Lower half of a toy rover's gearbox. Datum: the joint with the upper half is z = 0; x is from the middle, y rearward from the wheel axle, which lies at z = -9.

- Four gears, 14.1 mm across and 5.7 mm long, turn on 2 × 20 mm pins lying in the joint at y = 0, 9, 18 and 27. They start at x = -4.5, -1.9, 0.7 and 3.3. The pins start at x = -9.
- A motor 7 mm across and 14 mm long lies in the joint at y = 36, its front at x = 4.6. Its pinion, 5.7 mm across, lies between x = 5.9 and 10.4 and meshes with the fourth gear. Its two 0.7 mm leads leave from its back, toward -x.
- A gear 14.1 mm across on the axle, between x = -4.1 and -1.4, meshes with the first gear from below.
- The shell rests on two 4 mm axle journals at x = ±9.9 to ±12.3, with up to about 10 N on each. Inboard of them the axle's sleeves are 5.2 mm across, as far as x = ±4.1.
- Two tub pegs, 2.8 mm across and 3.2 mm tall, rise from z = -9.4 at x = ±9, y = 37.
- The upper half is 25 mm wide. On each side it has lugs at y = 2 and 26, 5 mm wide at the top and 5.7 mm at the joint, 0.5 mm proud, with their catch at z = 6.3.
- It closes without screws. 100,000 a year.

Gear centres, pin seats and axle bearings all have to agree, so one ABS moulding holds them. The tool has no slides.

The shell is a tray 5 mm deep with 1.2 mm walls and a hump under each gear. Pockets clear the gear tips by 1.1 mm. A slot through the first hump lets the axle's gear up into mesh.

Two half-round saddles of 4.1 mm sit on the journals. Weight passes through them, so it presses the shell down on the axle and sets the last mesh.

Four loops hook over the lugs. Each stands 0.15 mm off the side at its root and, with its draft, 0.2 mm at the catch, so it springs 0.3 mm to pass. At 1.1 mm thick and 6.35 mm long, the strain is 1.5 × 1.1 × 0.3 / 6.35² = 1.2%, which ABS takes. The loop windows narrow upward by 3 degrees a side, because mould steel shuts there.

Two feet with hexagonal holes, 2.72 mm across flats, press on the tub's round pegs along six lines that give.

The part in build123d (millimetres):

```python
"""Short shell. The lower shell: humps, a slot for the output gear, two axle bearings, two feet and four snap loops."""

from functools import cache
from math import cos, pi, radians, sin, sqrt, tan
from build123d import *

CUT = Mode.SUBTRACT
SIDES = (1, -1)  # the rover's left is +x, its nose points to -y
DEEP_DRAFT = 0.6
SHELL_R = 0.5
TIGHT = 0.08
PLAY = 0.25
FLOOR = -1.8
FLOOR_T = 1.4
PEG_D, PEG_L = 2.8, 3.2
INSIDE = FLOOR + FLOOR_T
MODULE = 0.5
PINION_TEETH = 9
WHEEL_TEETH = 27
PINION_R, GEAR_R, PINION_W, GEAR_W, COLLAR = 2.85, 7.05, 3.5, 1.8, 0.4
PINION_CAP = 1
CENTRES = MODULE * (PINION_TEETH + WHEEL_TEETH) / 2
STAGGER, FIRST_X = 2.6, -4.5
*GEARS, PINION_AT = [(FIRST_X + k * STAGGER, k * CENTRES) for k in range(5)]  # x of the pinion's end, y
OUTPUT_X, OUTPUT_W = -4.1, 2.3
PIN_D, PIN_L, PIN_X = 2, 20, -9
SLEEVE_D = 4
BEARING_X = 9.9
BEARING_W = 2.4
MOTOR_D = 7
MOTOR_L = 14
MOTOR_FACE = 4.6
MOTOR_PAD, MOTOR_PAD_AT, MOTOR_PAD_Z = (10, 4), (MOTOR_FACE - MOTOR_L / 2, PINION_AT[1]), MOTOR_D / 2 - 0.35  # foam between the motor and the upper shell, squeezed by a third
SHELL_X = 12.5
SHELL_T = 1.2
POCKET_R = 8.15
SHELL_BOSS = 5.6
LONG_SHELL, SHORT_SHELL = (-28, 40.6), (-10, 40.6)
FRONT_FEET, REAR_FEET, REAR_BOSSES = ([(s * 9, y) for s in SIDES] for y in (-14.5, 37, 30.5))
CATCHES, CATCH_W, CATCH_Z, LOOP_GAP, LOOP_HALF = (2, 26), 5, 6.3, 0.15, 2.95
LOOP_GROOVE = 0.15  # in the wall under each loop, so that the steel in its window can lean
PAD_T = 1


def station(axis, at):
    """The sketch plane square to an axis; its coordinates are the other two, in the order x, y, z."""
    return {"x": Plane.YZ.offset(at), "y": Plane.XZ.offset(-at), "z": Plane.XY.offset(at)}[axis]


def raise_sketch(sketch, axis, start, end, draft, mode, blend=0):
    way = Vector(*(float(a == axis) for a in "xyz")) * (1 if end > start else -1)
    face = sketch.face()
    face = -face if draft and face.normal_at().Z > 0.5 else face
    if blend:
        with BuildPart(mode=Mode.PRIVATE) as body:
            extrude(face, abs(end - start), dir=way, taper=draft)
            fillet(body.faces().sort_by(Axis((0, 0, 0), way))[-1].edges(), blend)
        add(body.part, mode=mode)
    else:
        extrude(face, abs(end - start), dir=way, taper=draft, mode=mode)


def edges_in(part, x=(-200, 200), y=(-200, 200), z=(-200, 200)):
    """The edges that lie wholly within these spans; a single number stands for a plane."""
    spans = [sorted(span) if isinstance(span, tuple) else (span, span) for span in (x, y, z)]
    return part.edges().filter_by(lambda edge: all(low - 0.01 < v < high + 0.01 for t in (0, 0.5, 1) for v, (low, high) in zip(edge @ t, spans)))


def round_corners(part, r, **spans):
    """Rounds the inside corners that lie within these spans."""
    fillet(edges_in(part, **spans).filter_by(lambda edge: edge.is_interior), r)


def prism(axis, start, end, outline, r=0, draft=0, mode=Mode.ADD, blend=0):
    """An outline with corners of radius r, extruded along an axis; it narrows toward the end by the draft, and blend rounds that end's edges."""
    area = sum(a[0] * b[1] - a[1] * b[0] for a, b in zip(outline, [*outline[1:], outline[0]]))
    with BuildSketch(station(axis, start)) as sketch:
        Polygon(*(outline if area > 0 else outline[::-1]), align=None)
        if r:
            fillet(sketch.vertices(), r)
    raise_sketch(sketch.sketch, axis, start, end, draft, mode, blend)


def turned(axis, at, profile, mode=Mode.ADD, blend=0, corners=()):
    """A profile of (radius, place along the axis), revolved about that axis through the point at; blend rounds the numbered corners."""
    u, v = at
    origin, along, across = {"x": ((0, u, v), (1, 0, 0), (0, 1, 0)), "y": ((u, 0, v), (0, 1, 0), (1, 0, 0)), "z": ((u, v, 0), (0, 0, 1), (1, 0, 0))}[axis]
    with BuildSketch(Plane(origin, across, Vector(across).cross(Vector(along)))) as sketch:
        Polygon(*profile, align=None)
        if blend:
            fillet([sketch.vertices().sort_by_distance(profile[k])[0] for k in corners], blend)
    revolve(sketch.sketch, Axis(origin, along), mode=mode)


def peg(axis, start, end, at, d, draft=0, lead=0, mode=Mode.ADD, blend=0):
    """A round peg or hole, d across at its start, with a lead-in chamfer or a rounded edge at its end."""
    tip, back = d / 2 - abs(end - start) * tan(radians(draft)), lead if end > start else -lead
    turned(axis, at, [(0, start), (d / 2, start), *([(tip, end - back)] if lead else []), (tip - lead, end), (0, end)], mode, blend, [2])


def drum(x0, x1, at, r, mode=Mode.ADD, blend=0):
    """A cylinder along x whose ends are coned for draft; blend rounds both rims."""
    lean = r * tan(radians(2))
    turned("x", at, [(0, x0), (r, x0 + lean), (r, x1 - lean), (0, x1)], mode, blend, [1, 2])


def hex_bore(axis, mouth, end, at, flats):
    """A hexagonal hole with a lead-in cone. It grips a round peg on six lines that give."""
    prism(axis, mouth, end, hexagon(flats, at), mode=CUT)
    peg(axis, mouth, mouth + (0.5 if end > mouth else -0.5), at, flats * 1.25, draft=45, mode=CUT)


def rect(u0, u1, v0, v1):
    return [(u0, v0), (u1, v0), (u1, v1), (u0, v1)]


def pad(u, v, w, h):
    return rect(u - w / 2, u + w / 2, v - h / 2, v + h / 2)


def hexagon(flats, at=(0, 0)):
    return [(at[0] + flats / sqrt(3) * cos(k * pi / 3), at[1] + flats / sqrt(3) * sin(k * pi / 3)) for k in range(6)]


def both(half):
    """A symmetric outline from its +x half."""
    return [*half, *((-u, v) for u, v in half[::-1])]


def sided(side, outline):
    return [(side * u, v) for u, v in outline]


def gear_pockets(wall=0, blend=0):
    for x, y in GEARS:
        drum(x - PLAY - wall, x + PINION_W + GEAR_W + COLLAR + PLAY + wall, (y, 0), POCKET_R + wall, blend=blend)


@cache
def gear_humps(wall):
    """What stands over the gear pockets on the floors of both shells, rounded where it meets the floor and its neighbours."""
    with BuildPart() as part:
        prism("z", 0, SHELL_T, rect(-SHELL_X, SHELL_X, *LONG_SHELL))
        gear_pockets(wall)
        split(bisect_by=Plane.XY)
        round_corners(part, SHELL_R, z=(SHELL_T, 2 * POCKET_R))
        split(bisect_by=Plane.XY.offset(SHELL_T))
        mirror(about=Plane.XY)
    return part.part


def gear_rooms(wall=0):
    """The stepped pockets, motor cradle and pin seats on both sides of the shells' joint, or the humps over them."""
    x, y = PINION_AT
    with BuildPart() as part:
        if wall:
            add(gear_humps(wall))
        else:
            gear_pockets(blend=SHELL_R)
        for _, gear_y in GEARS:
            peg("x", PIN_X - 0.2 - wall, PIN_X + PIN_L + 0.2 + wall, (gear_y, 0), PIN_D + 0.04 + 2 * wall)
        drum(MOTOR_FACE - MOTOR_L - 0.15 - wall, MOTOR_FACE + 0.15 + wall, (y, 0), (MOTOR_D + 0.04) / 2 + wall)
        prism("z", 0, MOTOR_PAD_Z + PAD_T + wall, pad(*MOTOR_PAD_AT, *(v + 0.4 + 2 * wall for v in MOTOR_PAD)))
        drum(x - PLAY - wall, x + PINION_W + PINION_CAP + 0.5 + wall, (y, 0), PINION_R + 0.6 + wall)
        if not wall:
            peg("x", -SHELL_X - 1, x, (y, 0), 2.6)  # for the motor's shaft, and its leads, which are laid in
    return part.part


def loop_window(y):
    return [(y + u, z) for u, z in both([(LOOP_HALF, 0), (CATCH_W / 2 + 0.1, CATCH_Z + 0.05)])]


def gear_slot(mode=Mode.ADD):
    """Where the output gear comes up through the first hump."""
    drum(OUTPUT_X - 0.65, OUTPUT_X + OUTPUT_W + 0.7, (0, -CENTRES), GEAR_R + 0.5, mode)


front, rear = SHORT_SHELL
depth, axle, foot = 5, (0, -CENTRES), INSIDE - CENTRES
with BuildPart() as part:
    for inset, start, end, mode, blend in ((0, 0, -depth, Mode.ADD, 0), (SHELL_T, -depth, -SHELL_T, CUT, SHELL_R)):
        with BuildSketch(station("z", start)) as tray:
            Polygon(*rect(inset - SHELL_X, SHELL_X - inset, front + inset, rear - inset), align=None)
            fillet(tray.vertices().group_by(Axis.Y)[0], 6 - inset)
        raise_sketch(tray.sketch, "z", start, end, DEEP_DRAFT, mode, blend)
    add(gear_rooms(1))
    split(bisect_by=Plane.XY, keep=Keep.BOTTOM)
    for at in REAR_FEET:
        peg("z", -0.5, foot, at, SHELL_BOSS, DEEP_DRAFT)
        hex_bore("z", foot, foot + PEG_L + 1.4, at, PEG_D - TIGHT)
    for s in SIDES:
        prism("z", -0.5, -CENTRES, pad(s * (BEARING_X + BEARING_W / 2), 0, BEARING_W, SLEEVE_D + 3.4), draft=DEEP_DRAFT)
        peg("x", s * (BEARING_X - 1), s * (BEARING_X + BEARING_W + 1), axle, SLEEVE_D + 0.1, mode=CUT)  # the weight runs here, and sets the last mesh
        for y in CATCHES:
            x, half = SHELL_X + LOOP_GAP, LOOP_HALF
            for k in SIDES:
                prism("z", -SHELL_T, 0, rect(s * (SHELL_X - 0.5), s * (x + 1.1), y + k * half, y + k * (half + 1.7)))
            prism("z", 0, CATCH_Z + 1.6, rect(s * x, s * (x + 1.1), y - half - 1.7, y + half + 1.7), draft=0.5)
            prism("x", s * SHELL_X, s * (x + 2), loop_window(y), mode=CUT)
            groove = SHELL_X - LOOP_GROOVE
            prism("y", y - half, y + half, sided(s, [(groove, 0), (x, 0), (x, -depth), (groove - depth * tan(radians(DEEP_DRAFT)), -depth)]), mode=CUT)
    add(gear_rooms(), mode=CUT)
    gear_slot(CUT)
    peg("x", -BEARING_X + 1, BEARING_X - 1, axle, SLEEVE_D + 0.4, mode=CUT)
    peg("x", -BEARING_X + 1, OUTPUT_X, axle, SLEEVE_D + 2, mode=CUT)

result = part.part
```
